- Stands between the line and neutral load terminals of a 63 A, 230 V breaker. It must keep the line clamp from turning, steady its tongue, and insulate.
- Datum: line screw's axis. The neutral screw is 14.5 mm to the right.
- Both wire clamps are 9.5 mm wide and reach from 6.3 mm below the axis to 4.5 above. Their screws are turned with 2 N m.
- The line tongue, 6 x 1.52 mm, rises on the axis and steps 3 mm to the right from 6.2 mm up. It arrives welded to a lead that already passes through a sensor; only its lower end is free.
- The neutral tongue's near edge is 11.5 mm to the right.
- Case ribs leave an opening round the tongues, 10.5 mm from front to back, above the clamps.
- The case bounds the part 6.35 mm to the left and 11.5 to the right.
- The underside of a sleeved lead crosses 21.5 mm above the axis.
- Front to back, from the tongues' middle plane: the opening is centred on it, the clamps travel between 10.1 mm in front and 9.05 behind, and the case leaves 14.15 in front and 9.2 behind.
- The underside of the case ribs is 4.7 mm above the axis. The case floor is 6.5 mm below it, but only 5 mm below from 10.55 mm in front of the tongues' middle plane forwards.
- Yearly need: 500,000.

The line tongue has only one free end, so the separator is a loose piece that slides up over it. Its closed slot, 6.1 x 1.7 mm, steadies the tongue on all sides.

Two walls stand 9.8 mm apart round the line clamp. Turning the screw with 2 N m presses the clamp's corners against them with 2,000 / 10.8 = 185 N. That, beside a hot conductor, calls for the stiffness of PA6-GF30, and between live parts it must be the flame-retardant V0 grade. The right-hand wall also guides the neutral clamp. It is 4.7 mm thick in all, but cored from below to leave 1.2 mm skins.

A roof 1.45 mm thick fills the opening in the case ribs. On it stands a 1.4 mm fin, midway in the 5.5 mm between the two tongues. The fin ends 0.2 mm under the sleeved lead.

It is injection moulded, with the parting under the roof: walls and cores draw downwards, the fin upwards.

The part in build123d (millimetres):

```python
"""Separator. Guides the line clamp on both sides, holds its tongue in a slot, and stands between line and neutral.
x runs to the right, y to the back and z up. The line screw's axis is at x = -7.25, z = 24; the tongues' middle plane is at y = -21.75"""

from build123d import *

MID = 56
SHOULDER = -38
WALL = 1.4
RIB = 1.2
DRAFT = 0.6
SEAM = 51
LOAD_X = (SEAM, 65.5)
HEAD_STOP = -35.9
TONGUE_Y = -21.75
TONGUE_W = 6
TONGUE_END = 38.3
CAGE_T = 1.21
CAGE_X = 4.15
GUIDE_X = CAGE_X + CAGE_T / 2 + 0.15
LEAD_Z = (43, 47.5)
TONGUE_JOG = 3
LEAD_WAY, ROOF_Z = (-27, -16.5), (28.65, 30.1)


def box(u0, u1, v0, v1, r=0):
    with BuildSketch(mode=Mode.PRIVATE) as sketch:
        with Locations(((u0 + u1) / 2, (v0 + v1) / 2)):
            RectangleRounded(abs(u1 - u0), abs(v1 - v0), r) if r else Rectangle(abs(u1 - u0), abs(v1 - v0))
    return sketch.sketch


def pad(profiles, start, end, mode=Mode.ADD, taper=DRAFT, true_at=None, plane=Plane.YZ, less=()):
    """Extrudes profiles from start to end along the plane's normal, narrowing by the draft as it goes."""
    with BuildPart(mode=Mode.PRIVATE) as feature:
        with BuildSketch(plane.offset(start)):
            add(profiles)
            for hole in less:
                add(hole, mode=Mode.SUBTRACT)
        extrude(amount=end - start, dir=plane.z_dir)
    neutral = Plane(plane.offset(start if true_at is None else true_at).origin, z_dir=plane.z_dir * (end - start))
    solids = [solid.draft([face for face in solid.faces() if abs(face.normal_at().dot(plane.z_dir)) < 0.5], neutral, taper) if taper else solid
              for solid in feature.solids()]
    if mode != Mode.PRIVATE:
        add(solids, mode=mode)
    return Part(solids)


def cut(profiles, start, end, **options):
    pad(profiles, start, end, Mode.SUBTRACT, **options)


near, far, low = (LOAD_X[0] - LOAD_X[1]) / 2, (LOAD_X[1] - LOAD_X[0]) / 2, MID - TONGUE_END
half, way, fin = far - GUIDE_X, (LEAD_WAY[0] + 0.1, LEAD_WAY[1] - 0.1), TONGUE_JOG / 2
with BuildPart() as spacer:
    pad([box(-half, half, HEAD_STOP + 0.2, -12.7), box(near - GUIDE_X - WALL, near - GUIDE_X, -32.1, -12.7)], ROOF_Z[0], low, plane=Plane.XY)
    cut(box(-half, half, SHOULDER, -32.1), low, 19.2, taper=0, plane=Plane.XY)
    cut([box(RIB - half, half - RIB, *y) for y in ((-34.5, -25), (-23.8, -13.9))], low, ROOF_Z[0] - 1, plane=Plane.XY)
    pad(box(near - GUIDE_X - WALL, far - TONGUE_W / 2 - 0.05, *way), *ROOF_Z, taper=0, plane=Plane.XY,
        less=[box(near - TONGUE_W / 2 - 0.05, near + TONGUE_W / 2 + 0.05, TONGUE_Y - 0.85, TONGUE_Y + 0.85)])
    pad(box(fin - WALL / 2, fin + WALL / 2, *way), ROOF_Z[1], LEAD_Z[1] - 2.2, plane=Plane.XY)

result = spacer.part
```
